To free an optical module from its cage, a finger swings this handle forward through about 90°, and it then serves to pull the module out. In mm from the module's front face (x), middle (y) and underside (z), it turns about the line x 2.5, z 0, in grooves between y 2.6 and 5.4 on both sides; when open it must have pushed a latch paddle, 4.4 wide with its top at z -0.72, down by at least 0.6 near x 2.8, against 20 N, with 10 N or less at the finger. Stowed, it stays within 13.7 wide and below z 11 (12.5 above the bottom of the nose plate, which is 1.5 thick and lies under z 0), clears the nose top at z 9.1, whose front edge is hollowed over the full width to a radius of 2.4 about the line x 0, z 9.1, and the plugs in front of the ports, and shuts behind two nibs at z 5.4 to 6.6 that reach out to y ±6.3. A soft grip 8.5 long goes on it. The maker needs 500,000 a year.

One bent wire can be pivot, crank, legs and handle, so I use 0.8 stainless spring wire on a wire former. Every bend has the same 1.2 centre-line radius, and the ends are chamfered by 0.1.

The two ends turn 40° off the pivot line, for a throw of 1.3. The grip is 10.4 from the pivot, so 20 N at the paddle needs about 20 x 1.3 / 10.4 = 2.5 N from the finger. The ends overhang their grooves by only about 2, which keeps them stiff.

The legs run up the front face at y ±6.45, flush with the 13.7 width. Their inner faces are at 6.05, so each springs out 0.25 to pass its nib. Near the top of the nose they lean back and carry the grip over it at z 10.15. The crossbar is straight for longer than the 8.5 grip, which goes on before the wire is bent.

The part in CadQuery (millimetres):

```python
"""Bail."""

import cadquery as cq
from math import cos, radians, sin, tan

OVERALL_H = 12.5  # from the nose plate to the top of the grip
NOSE_W = 13.7
PLATE_T = 1.5
WIRE, WIRE_R, WIRE_CHAMFER = 0.8, 1.2, 0.1
BAIL_X, BAIL_Y = 2.5, (NOSE_W - WIRE) / 2
GRIP_D = 1.7
KNEE_Z, GRIP_X, GRIP_Z = 8.9, 4.8, OVERALL_H - PLATE_T - GRIP_D / 2
LEVER_Y, LEVER_ANGLE, LEVER_DROOP = (2.1, 0.55), 40, 15  # the wire's bent ends: short beside their journals, so that they yield little
THROW = (LEVER_Y[0] - LEVER_Y[1]) * tan(radians(LEVER_ANGLE))


def bail_line():
    """Corners of the wire, from one bent end over the grip to the other."""
    droop = radians(LEVER_DROOP)
    half = [(BAIL_X - THROW * cos(droop), LEVER_Y[1], -THROW * sin(droop)), (BAIL_X, LEVER_Y[0], 0), (BAIL_X, BAIL_Y, 0),
            (-WIRE / 2, BAIL_Y, 0), (-WIRE / 2, BAIL_Y, KNEE_Z), (GRIP_X, BAIL_Y, GRIP_Z)]
    return half + [(x, -y, z) for x, y, z in half[::-1]]


def rounded_path(points, radius):
    """Wire through the points, with an arc of the given radius at each inner corner."""
    corners = [cq.Vector(*p) for p in points]
    edges, start = [], corners[0]
    for before, corner, after in zip(corners, corners[1:], corners[2:]):
        u, v = (before - corner).normalized(), (after - corner).normalized()
        half_angle = u.getAngle(v) / 2
        reach = radius / tan(half_angle)
        arc_start, arc_end = corner + u * reach, corner + v * reach
        arc_middle = corner + (u + v).normalized() * (radius / sin(half_angle) - radius)
        edges.append(cq.Edge.makeLine(start, arc_start))
        edges.append(cq.Edge.makeThreePointArc(arc_start, arc_middle, arc_end))
        start = arc_end
    edges.append(cq.Edge.makeLine(start, corners[-1]))
    return cq.Wire.assembleEdges(edges)


line = bail_line()
path = rounded_path(line, WIRE_R)
end_plane = cq.Plane(origin=line[0], normal=cq.Vector(*line[1]) - cq.Vector(*line[0]))

result = (
    cq.Workplane(end_plane)
    .circle(WIRE / 2)
    .sweep(path)
    .faces("%PLANE")
    .edges()
    .chamfer(WIRE_CHAMFER)
)
```
